Design the hollow link between a robot's fourth and fifth axes. Origin: where they cross; x forward on the fourth, y on the fifth, z up.

- x −240: reducer, 90 pilot, sixteen M10 on a 156 circle, 10 mm dowel at radius 68.
- y 62: reducer, 88 pilot, nine M12 screws on a 115.2 circle, and a dowel.
- y −66: steel cartridge, 56.09 nose, 29 long, held by press fit alone.
- On x: a 40 mm shaft whose 62 × 14 bearing floats at −114 to −100.
- Mitre gears run in oil at the origin. An 82 mm one enters from +y, a 54 mm one from the front.
- A fork swings ±126° round y: cheeks 4 mm off your side faces, bridge beyond radius 74. It stops on two 30 mm M8 buffers at x −93, z ±44.

Peak loads: 3.6 kNm twist, 3.4 kNm bending. Slurry outside. 300 a year.

Curved outside, hollow inside and machined on six sides: at 300 a year that is a cored sand casting. Ductile iron keeps its grip on the pressed cartridge.

The head is a drum of 144 mm, 2 mm inside the fork's sweep. An 88 mm bore from the left locates the reducer, admits the large gear and forms the gear room, together with a cored 90 mm room round x in which the shaft's large gear turns. A 56 mm bore in front passes the small gear, and a 62 mm seat outside it takes a sealing cap.

The stem is slimmest where the buffers' flats lie over the shaft's bearing seat: 88 mm high over a 62 mm bore. As a ring that has 50,400 mm³, so 3.4 kNm gives 67 N/mm² and the twist 36. The shaft's bearing seat is 62.03 wide and ends 1 mm beyond the bearing, so the ring can float.

A 200 mm flange, 20 thick, takes the M10 screws. Two flats carry the buffers. Three M12 × 1.5 oil plugs, one of them under the gears, are sunk clear of the fork.

The model, in CadQuery:

```python
"""Neck."""

import math
import cadquery as cq


def polar(radius, angle):
    return radius * math.cos(math.radians(angle)), radius * math.sin(math.radians(angle))


def ring(circle, count, start=0):
    return [polar(circle / 2, start + k * 360 / count) for k in range(count)]


def below(at=0):
    return cq.Plane((0, 0, at), (1, 0, 0), (0, 0, -1))


def right(at=0):
    return cq.Plane((0, -at, 0), (1, 0, 0), (0, -1, 0))


def left(at=0):
    return cq.Plane((0, at, 0), (1, 0, 0), (0, 1, 0))


def ahead(at=0):
    return cq.Plane((at, 0, 0), (0, 1, 0), (1, 0, 0))


def behind(at=0):
    return cq.Plane((-at, 0, 0), (0, -1, 0), (-1, 0, 0))


def offset(plane, distance):
    return cq.Plane(plane.origin + plane.zDir * distance, plane.xDir, plane.zDir)


FOREARM_LENGTH = 1200
DRAFT = 2
STOCK = 3
LEAD = 0.5
FLOATING = 0.03
PILOT = 5
CLEAR = {10: 11}
BEARING_6007 = (35, 62, 14)
SMALL_PLUG = 12
POSTS, POST_ARC = 0.72, 20  # the circle of a carrier's posts, as part of the pin circle; half a post's angle, where the planets leave room
A4_LENGTH, A4_PILOT, A4_CARRIER_SPOTS = 17 + 56, 90, ring(156, 16, 11.25)
A5_PIN_CIRCLE, A5_PILOT, A5_CARRIER_SCREW = 160, 88, 12
A5_CARRIER_SPOTS = [polar(POSTS * A5_PIN_CIRCLE / 2, post + a) for post in (60, 180, 300) for a in (-POST_ARC, 0, POST_ARC)]
DOWEL = 10  # twice as long as thick; one clocks every carrier and every case to its casting, so that a zero holds through a repair
CARRIER_DOWELS = {"A4": [(68, 0)], "A5": ring(POSTS * A5_PIN_CIRCLE, 1)}
FOREARM_FRONT = 763
SPUR_FRONT = 124
WRIST_CENTRE = FOREARM_LENGTH - FOREARM_FRONT
NECK_LENGTH = WRIST_CENTRE - SPUR_FRONT - A4_LENGTH
NECK_BEARING = 323
NECK_ROWS = [(-228, -63, 63, -64, 64, 2.1, 2.1), (-180, -56, 56, -58, 58, 2.2, 2.2), (-140, -51, 51, -55, 55, 2.4, 2.4),
             (-100, -48, 48, -54, 55, 2.8, 2.8), (-30, -54, 54, -55, 58, 3.5, 3.5)]
NECK_FLANGE, NECK_SEAT, NECK_HEAD, NECK_LEFT, NECK_RIGHT = 20, 136, 144, 62, 66
NECK_ROOM = [(0, -270), (35, -270), (35, -122), (29.5, -116), (29.5, -100), (27, -98), (27, -74), (31, -68), (31, -55), (45, -45, 3), (45, -20), (38, -10), (0, -10)]
CARTRIDGE_NOSE = 56
NECK_CAP, NECK_CAP_AT = (62, 8), 55  # shuts the bore through which the small mitre gear is fitted on its shaft
A5_BUFFER, A5_BUFFERS = (30, 10, 8, 8), [cq.Plane((-93, 0, 44 * way), (1, 0, 0), (0, 0, way)) for way in (1, -1)]  # the swivel housing meets them at 126 degrees
NECK_PLUGS = [cq.Plane((-178, 0, 50 * way), (1, 0, 0), (0, 0, way)) for way in (1, -1)]  # filler and drain, sunk out of the swivel housing's way
NECK_SUMP = below(-65)  # a second drain, under the mitre gears
NECK_MARK = [(0, -1.5), (3, 1.5), (-3, 1.5)]  # the groove across the flange's rim by which A4 is brought near its zero


def outline(points):
    """A sketch through corners (x, y), or (x, y, radius) where the corner is rounded."""
    corners = [p[:2] for p in points]
    sketch = cq.Sketch().polygon([*corners, corners[0]])
    for x, y, *radius in points:
        if radius:
            sketch = sketch.reset().vertices(cq.selectors.NearestToPointSelector((x, y, 0))).fillet(radius[0]).reset()
    return sketch


def turn(profile, on):
    """Revolves a half section of (radius, height) about the plane's normal."""
    section = cq.Plane(on.origin, on.xDir, on.yDir * -1)
    return cq.Workplane(section).placeSketch(outline(profile)).revolve(360, (0, 0, 0), (0, 1, 0))


def rods(d, z0, z1, on):
    return cq.Workplane(offset(on, z0)).circle(d / 2).extrude(z1 - z0)


def holes(kind, on, d, depth, spots=((0, 0),)):
    """Holes that go in against their plane's normal; seats and reamed holes get a lead-in."""
    r = d / 2
    mouth = [(r, -LEAD), (r + LEAD, 0)] if kind in ("seat", "ream") else [(r, 0)]
    tool = cq.Workplane("XZ").polyline([(0, -depth), (r, -depth), *mouth, (0, 0)]).close().revolve(360, (0, 0, 0), (0, 1, 0)).val()
    return cq.Workplane(on).newObject([tool.moved(cq.Location(on) * cq.Location((x, y, 0))) for x, y in spots])


def rim(x, y0, y1, z0, z1, upper, lower, slope):
    """A section across X, widest at z = 0, whose halves lean in by the draft. Fullness 2 is an ellipse, 6 nearly square."""
    y, half, edges, spans = (y0 + y1) / 2, (y1 - y0) / 2, [], 16
    for high, power in ((z1, upper), (z0, lower)):
        lean = slope * abs(high)
        turns = [k * math.pi / 400 for k in range(401)]
        rise = [abs(math.sin(t)) ** (2 / power) if 0 < k < 400 else 0 for k, t in enumerate(turns)]
        fine = [cq.Vector(x, y + (half - lean * r) * math.copysign(abs(math.cos(t)) ** (2 / power), math.cos(t)), high * r) for t, r in zip(turns, rise)]
        run = [0]
        for a, b in zip(fine, fine[1:]):
            run.append(run[-1] + (b - a).Length)
        points, i = [fine[0]], 0
        for k in range(1, spans):
            s = run[-1] * k / spans
            while run[i + 1] <= s:
                i += 1
            points.append(fine[i] + (fine[i + 1] - fine[i]) * ((s - run[i]) / (run[i + 1] - run[i])))
        points.append(fine[-1])
        ways = [cq.Vector(0, -lean, way * high).normalized() * (run[-1] / spans) for way in (1, -1)]
        edges.append(cq.Edge.makeSpline(points, tangents=ways, parameters=list(range(spans + 1)), scale=False))
    return cq.Wire.assembleEdges(edges)


def even(rows, count=18):
    """Rows at even steps, on curves that pass through the given ones and never overshoot them."""
    steps = [b[0] - a[0] for a, b in zip(rows, rows[1:])]
    rates = [[(v - u) / h for u, v in zip(a, b)] for a, b, h in zip(rows, rows[1:], steps)]
    slopes = [rates[0], *([2 * p * q / (p + q) if p * q > 0 else 0 for p, q in zip(a, b)] for a, b in zip(rates, rates[1:])), rates[-1]]
    for i in range(count):
        s, k = i * sum(steps) / (count - 1), 0
        while k < len(steps) - 1 and s > steps[k]:
            s, k = s - steps[k], k + 1
        t, h = s / steps[k], steps[k]
        yield [(1 + 2 * t) * (1 - t) ** 2 * a + t * (1 - t) ** 2 * h * p + t * t * (3 - 2 * t) * b + t * t * (t - 1) * h * q
               for a, b, p, q in zip(rows[k], rows[k + 1], slopes[k], slopes[k + 1])]


def sculpt(rows, on, draft=DRAFT):
    """A smooth solid along the plane's X through rows (x, y0, y1, z0, z1, fullness above, below)."""
    slope = math.tan(math.radians(draft))
    return cq.Solid.makeLoft([rim(*row, slope).moved(cq.Location(on)) for row in even(rows)])


def neck_skin():
    flange = turn([(0, -STOCK), (100, -STOCK), (100, 4), (89, NECK_FLANGE + 1.5), (66, NECK_FLANGE + STOCK), (54, NECK_FLANGE + 12), (0, NECK_FLANGE + 12)], ahead(-NECK_LENGTH))
    head = turn([(0, -NECK_LEFT - STOCK), (NECK_HEAD / 2 - 2, -NECK_LEFT - STOCK), (NECK_HEAD / 2, 0), (NECK_HEAD / 2 - 2, 40, 20),
                 (50, NECK_RIGHT + STOCK), (0, NECK_RIGHT + STOCK)], right())
    skin = cq.Workplane(obj=sculpt(NECK_ROWS, right())).union(flange).union(head)
    # the crease between the neck and its head
    skin = skin.edges(cq.selectors.BoxSelector((-80, -80, -80), (-40, 80, 80))).fillet(8)
    groove = cq.Plane((4 - NECK_LENGTH, -100, 0), (0, 0, 1), (17.5, 11, 0))
    return skin.cut(cq.Workplane(offset(groove, -6)).polyline(NECK_MARK).close().extrude(30))


def neck_room():
    return (
        turn(NECK_ROOM, ahead())
        .union(rods(A5_PILOT - 2 * STOCK, -41, NECK_LEFT + 30, left()))
        .union(rods(CARTRIDGE_NOSE - 2 * STOCK, 0, NECK_RIGHT + 30, right()))
    )


NECK_HOLES = {
    "A4 carrier pilot": holes("seat", behind(NECK_LENGTH), A4_PILOT, PILOT + 1),
    "A4 carrier screws": holes("drill", behind(NECK_LENGTH), CLEAR[10], NECK_FLANGE, A4_CARRIER_SPOTS),
    "A4 carrier dowel": holes("ream", behind(NECK_LENGTH), DOWEL, DOWEL, CARRIER_DOWELS["A4"]),
    "A5 shaft bearing": holes("pocket", behind(WRIST_CENTRE - NECK_BEARING + 8), BEARING_6007[1] + FLOATING, BEARING_6007[2] + 9),
    "A5 carrier pilot": holes("seat", left(NECK_LEFT), A5_PILOT, 106),
    "cartridge seat": holes("seat", right(NECK_RIGHT), CARTRIDGE_NOSE, 30),
    **{f"buffer seat {k}": holes("pocket", offset(on, 6), A5_BUFFER[0] + 4, 6) for k, on in enumerate(A5_BUFFERS)},
    **{f"buffer stud {k}": holes("tap", on, A5_BUFFER[2], 9) for k, on in enumerate(A5_BUFFERS)},
    **{f"oil plug seat {k}": holes("pocket", offset(on, 8), 19, 8) for k, on in enumerate([*NECK_PLUGS, NECK_SUMP])},
    **{f"oil plug {k}": holes("tap", on, SMALL_PLUG, 16) for k, on in enumerate(NECK_PLUGS)},
    "sump": holes("tap", NECK_SUMP, SMALL_PLUG, 22),
    "cap seat": holes("seat", ahead(NECK_HEAD / 2 + 1), NECK_CAP[0], NECK_HEAD / 2 + 1 - NECK_CAP_AT),
    "fitting bore": holes("pocket", ahead(NECK_CAP_AT), NECK_CAP[0] - 6, 23),
    "A5 carrier dowel": holes("ream", left(NECK_LEFT), DOWEL, DOWEL, CARRIER_DOWELS["A5"]),
    "A5 carrier screws": holes("tap", left(NECK_LEFT), A5_CARRIER_SCREW, 20, A5_CARRIER_SPOTS)}

neck = neck_skin().cut(neck_room())
for face in (behind(NECK_LENGTH), left(NECK_LEFT), right(NECK_RIGHT)):
    neck = neck.cut(rods(210, 0, 10, face))
neck = neck.cut(cq.Workplane(ahead(NECK_FLANGE - NECK_LENGTH)).circle(210 / 2).circle(NECK_SEAT / 2).extrude(6))
for tools in NECK_HOLES.values():
    neck = neck.cut(tools)

result = neck
```
